Between the battery pouch of a toy quadcopter and the circuit board above it there is a gap of 2.0 mm. Fill it so that the pouch cannot jump in a 1 m drop and the board is pressed up against its stops.

The pouch weighs 4 g. Its top is 17 mm wide and 17.4 mm long, with edges rounded to 1.5 mm. A switch hangs from the board beside it, 8.3 mm from the pouch's centreline. I want at least 2 N, about 50 times the pouch's weight, but little more, since the board is thin. The pouch swells somewhat with age. For repairs the board must lift off freely while your piece stays where it is. One goes in each craft, 200,000 a year.

A rigid spacer would pass the pouch's swelling straight to the board, so this is soft polyurethane foam with adhesive on one face. It sticks to the pouch; the face toward the board is dry and lets go.

The pad is 2.5 mm thick when free. The gap squeezes it by 0.5 mm, a fifth, and by 0.6 mm, about a quarter, once the pouch lies on the tape described below. At 10 kPa and 245 mm² it presses with 2.5 N at most, a little less where the pouch's edges round off, and so still with the 2 N asked for.

That alone does not keep the pouch from jumping in a 1 m drop. 2.5 N is some 60 times its weight, which is enough only if the craft stops over 16 mm. If it lands upside down on a hard floor and stops within 2 mm, the pouch pushes with 500 times its weight, 20 N, and drives into the foam. A pad that pressed so hard would bend the board. The pouch must therefore also be stuck to the floor beneath it, and the frame's designer is asked to add 14 x 14 mm of double-sided acrylic tape 0.1 mm thick there. The vents in the floor leave some 130 mm² of it to hold, so the 17 N left over is 0.13 N/mm² there, which such tape takes. It is laid on the floor before the pouch goes in. The model below is the foam pad alone, and until the craft has the tape too, the pouch can still jump in a hard landing.

In plan the pad is 16 x 16 mm with corners of 3.5 mm radius. That covers most of the pouch and spreads the load, yet stays inside its edges and 0.3 mm clear of the switch. A flat outline in tape of constant thickness needs only a steel-rule die, which is cheap to make and quick to run.

The part in OpenSCAD (millimetres):

```openscad
// Cell pad. Soft polyurethane foam tape (10 kPa), stuck on the pouch and squeezed by the board. It holds the cell down and the board up
// against the shell, takes up the cell's swelling and cushions a crash.

$fn = 96;

PAD_W = 16;
PAD_L = 16;
PAD_T = 2.5;
PAD_CORNER = 3.5;

linear_extrude(PAD_T)
    offset(r = PAD_CORNER)
        square([PAD_W - 2 * PAD_CORNER, PAD_L - 2 * PAD_CORNER], center = true);
```
